Above a robot's nut housing this part shields the turning nut, keeps water off it where the 25 mm tool shaft passes, and catches the shaft if a load falls. Heights are from the housing's top, which has a Ø56 bore and three M4 threads on Ø64: the nut, Ø39, rises to 15 mm, and at the bottom of the stroke a collar on the shaft stops at 104 mm, over a urethane bumper 10 mm high and Ø46 that needs 2 mm of air and must take 34 J. The seals are a 33 x 5 mm wiper over a 5 mm felt ring, and a cover tube, closed all round only from about 87 mm up and 55 mm inside there, is to be sealed on foam tape 5 wide and 4 thick; 800 a year.

The length follows from the collar: 104 − 2 − 10 = 92 mm. Everything is round, so it is turned from 6061 from both ends, and only the flange is drilled.

A short pilot centres it in the Ø56 bore, and a Ø74 flange, 4 mm thick, takes the screws. The bore is 48 mm, well clear of the nut. With a Ø52.5 outside the wall is 2.25 mm. If the bumper gives 5 mm, 34 J means 6.8 kN on average; over 355 mm² that is 19 MPa. Urethane stiffens as it is squeezed, so the peak may be three times that, about 57 MPa; 6061-T6 yields at 240 MPa or more.

At the top the bore closes to 27 mm, with a Ø33 seat 10 mm deep for felt and wiper. A 3 mm floor under the seat carries them, and the end face round it bears the bumper.

The tape lies on a neck of Ø49.5. That leaves about 2.8 mm to the cover, so the foam is squeezed by roughly a third. The shoulder below the neck stops the tape from being pushed down as the cover goes on.

CAD program (build123d, mm):

```python
"""Upper sleeve."""

import math
from types import SimpleNamespace as Sizes
from build123d import *

DOWN = (Align.CENTER, Align.CENTER, Align.MAX)


def circle_of(pcd, angles):
    return [(pcd / 2 * math.cos(math.radians(a)), pcd / 2 * math.sin(math.radians(a))) for a in angles]


STROKE = 300
CLEAR = {3: 3.4, 4: 4.5, 5: 5.5, 6: 6.6, 8: 9}
LEAD_IN = 0.5
FIT = 0.03
DIAGONALS = range(45, 360, 90)
RIM_Z = 262
TAPE = (4, 5)  # foam tape, thick and wide; the cover tube squeezes it by roughly a third
SHAFT = Sizes(d=25, bore=18, long=655, z=146, lead=25, groove=(1.9, 1), groove_from=40, turns=25, splines=(125, 305))
NUT = Sizes(body=56, flange=72, spigot=43.5, tail=39, depths=(8, 14, 38), spline=67, screw=55, screws=circle_of(64, range(0, 360, 60)), pulley=circle_of(36, DIAGONALS), pulley_deep=8, collar=11)
SCREW_NUT_Z = 83
HOUSING_TOP = SCREW_NUT_Z + NUT.depths[2] + 2
COLLAR = Sizes(d=47, high=12, slit=1.6, screw_x=18, head=9, head_y=5, turns=(205, 290), lower_z=202, holes=circle_of(35, (90, 180, 270)), hole_deep=7)
UPPER_COLLAR_Z = SHAFT.z + SHAFT.long - COLLAR.high
WIPER = (SHAFT.d, 33, 5)
FELT = Sizes(d=WIPER[1] + 1, bore=SHAFT.d - 1, thick=5)  # oiled, behind the wiper. Squeezed by 1 mm between its seat and the shaft, it swells to the bottom of the shaft's tracks
UPPER_BUMPER = Sizes(d=46, bore=34, high=10, drain=(3, 2.5))  # urethane; takes the 34 J of a full load that falls through the stroke
OVERTRAVEL = 2  # between each end of the stroke and its bumper
SLEEVE = Sizes(way=27, flange=74, flange_high=4, pilot_high=1.5, screws=circle_of(64, (30, 150, 270)))
UPPER_SLEEVE = Sizes(d=52.5, bore=48, neck=49.5, long=UPPER_COLLAR_Z - STROKE - OVERTRAVEL - UPPER_BUMPER.high - RIM_Z - HOUSING_TOP)


def on(points, z):
    return [Pos(x, y, z) for x, y in points]


def sink(d, deep):
    Cylinder(d / 2, deep, align=DOWN, mode=Mode.SUBTRACT)


def seat(d, deep):
    """A bore with its lead-in."""
    sink(d, deep)
    Cone(d / 2, d / 2 + LEAD_IN, LEAD_IN, align=DOWN, mode=Mode.SUBTRACT)


def turned(profile):
    """Revolves a closed outline of (diameter, z) about Z."""
    with BuildSketch(Plane.XZ) as section:
        Polygon(*[(d / 2, z) for d, z in profile], align=None)
    revolve(section.sketch, Axis.Z)


SLEEVE_PILOT = [(NUT.body - FIT - 2 * LEAD_IN, -SLEEVE.pilot_high), (NUT.body - FIT, LEAD_IN - SLEEVE.pilot_high), (NUT.body - FIT, 0), (SLEEVE.flange, 0)]
SEALS_DEEP, NECK_LONG = WIPER[2] + FELT.thick, TAPE[1] + LEAD_IN
SLEEVE_END = SEALS_DEEP + 3


def sleeve_tube(sizes):
    """Its outside, from the end to the flange. The cover tube's tape lies on a neck, and bears on its shoulder as the cover goes on."""
    d, long = sizes.neck or sizes.d, sizes.long
    shoulder = [(d, long - NECK_LONG), (sizes.d, long - NECK_LONG)] if sizes.neck else []
    return [(d - 2 * LEAD_IN, long), (d, long - LEAD_IN), *shoulder, (sizes.d, SLEEVE.flange_high)]


sizes = UPPER_SLEEVE

bore, long = sizes.bore, sizes.long
with BuildPart() as tube:
    turned([(bore, -SLEEVE.pilot_high), *SLEEVE_PILOT, (SLEEVE.flange, SLEEVE.flange_high), *sleeve_tube(sizes)[::-1],
            (SLEEVE.way, long), (SLEEVE.way, long - SLEEVE_END), (bore, long - SLEEVE_END)])
    with Locations((0, 0, long)):
        seat(WIPER[1], SEALS_DEEP)
    with Locations(on(SLEEVE.screws, SLEEVE.flange_high)):
        sink(CLEAR[4], SLEEVE.flange_high)

result = tube.part
```
